- Lid over a rover's electronics bay, to keep out abrasive dust. It must come off for service.
- It lands on two rails, 25 mm wide, with outer faces 385 mm apart. Datum: rail tops and centreline.
- The bay is 267 mm long. Its front end is closed by a separate soft wall, which needs an opening to fit into. Across its rear end a soft strip, 10 mm wide, comes up level with the rail tops.
- One bolt head stands on each rail, 10 mm across and 6 mm high, 180 mm from the centreline and 80 mm from the bay's rear end.
- Loops of cable inside rise 52 mm above the rail tops. One, near the centreline and 40 mm from the bay's rear end, rises 60 mm.
- A turret turns above the front: nothing may stand over 90 mm high within 200 mm of its axis, which is 185 mm ahead of the bay.
- No load but handling. One needed.

This is a light lid for one machine, so I vacuum form it from 1.5 mm PETG over a plug; the wall ends at about 1 mm.

The roof is 61 mm above the rails. The sides slope in from the rails to a flat 192 mm wide, and the rear wall leans 11°, so the lid leaves the plug freely. A large flat of thin sheet would dish and drum, so a round boss, 172 mm across and 38 mm high, is formed into it. Its top is still flat, but only 148 mm across. The tallest loop of cable comes level with the underside of the roof, and stands under the boss, which gives it room. The boss's nearest edge is 248 mm from the turret's axis.

A flange lies on both rails and across the rear, where tape can seal it and be peeled off for service. Two 13 mm holes let the flange lie flat round the bolt heads. Each leaves a gap of 1.5 mm round its head, with only 4 mm of flange between the hole and the lid's wall, so a patch of tape must go over each head too, or dust creeps in there. The form runs on past the front on the plug and is trimmed there, which leaves a clean open end for the soft wall.

The model, in CadQuery:

```python
"""Rear cover. The origin lies on the floor under the turret's axis, with +x forward and +z up; the rail tops are at z = 175."""

import cadquery as cq

TUBE = 25
HALF = TUBE / 2
RAIL_Y = 180
RAIL_UNDER = 150
RAIL_TOP = RAIL_UNDER + TUBE
RAIL_OUT = RAIL_Y + HALF
CROSS_XS = (-372, -150)
FILM = 1
COVER_REAR, COVER_FRONT, COVER_EDGE, COVER_TOP, COVER_RIDGE = -452, -185, 10, 236, (-430, 96)  # ridge: rear end, half width
BOWL_X, BOWL_R, BOWL_TOP, COVER_HOLE = -334, 86, 274, 13


def both(value):
    return (-value, value)


def cover_form(grow=0, below=0):
    """The rear cover's outer form, grown all round, which runs on past its open front."""
    rows = [(RAIL_TOP - below, COVER_REAR + COVER_EDGE, RAIL_OUT - COVER_EDGE - 12, 30, 80), (COVER_TOP + grow, *COVER_RIDGE, 70, 74)]
    sections = [
        cq.Sketch()
        .rect(COVER_FRONT + past - rear + 2 * grow, 2 * (half + grow))
        .vertices()
        .fillet(radius + grow)
        .moved(cq.Location(((rear + COVER_FRONT + past) / 2, 0, z)))
        for z, rear, half, radius, past in rows
    ]
    form = cq.Workplane("XY").placeSketch(*sections).loft(ruled=True).faces(">Z").edges().fillet(10 + grow)
    cone = cq.Solid.makeCone(
        BOWL_R + grow, BOWL_R - 5 + grow, BOWL_TOP - COVER_TOP + 5 + grow, pnt=cq.Vector(BOWL_X, 0, COVER_TOP - 5)
    )
    bowl = cq.Workplane(obj=cone).faces(">Z").edges().fillet(8 + grow)
    return form.union(bowl)


flange = (
    cq.Workplane("XY", origin=((COVER_REAR + COVER_FRONT) / 2, 0, RAIL_TOP))
    .rect(COVER_FRONT - COVER_REAR, 2 * RAIL_OUT)
    .extrude(FILM)
)
front = cq.Workplane("YZ", origin=(COVER_FRONT, 0, 0)).rect(2 * RAIL_OUT, 2 * BOWL_TOP).extrude(100)
holes = (
    cq.Workplane("XY", origin=(0, 0, RAIL_TOP))
    .pushPoints([(CROSS_XS[0], y) for y in both(RAIL_Y)])
    .circle(COVER_HOLE / 2)
    .extrude(FILM)
)  # over the heads of the rail bolts

cover = cover_form().union(flange).cut(cover_form(-FILM, 0.3)).cut(front).cut(holes)

result = cover
```
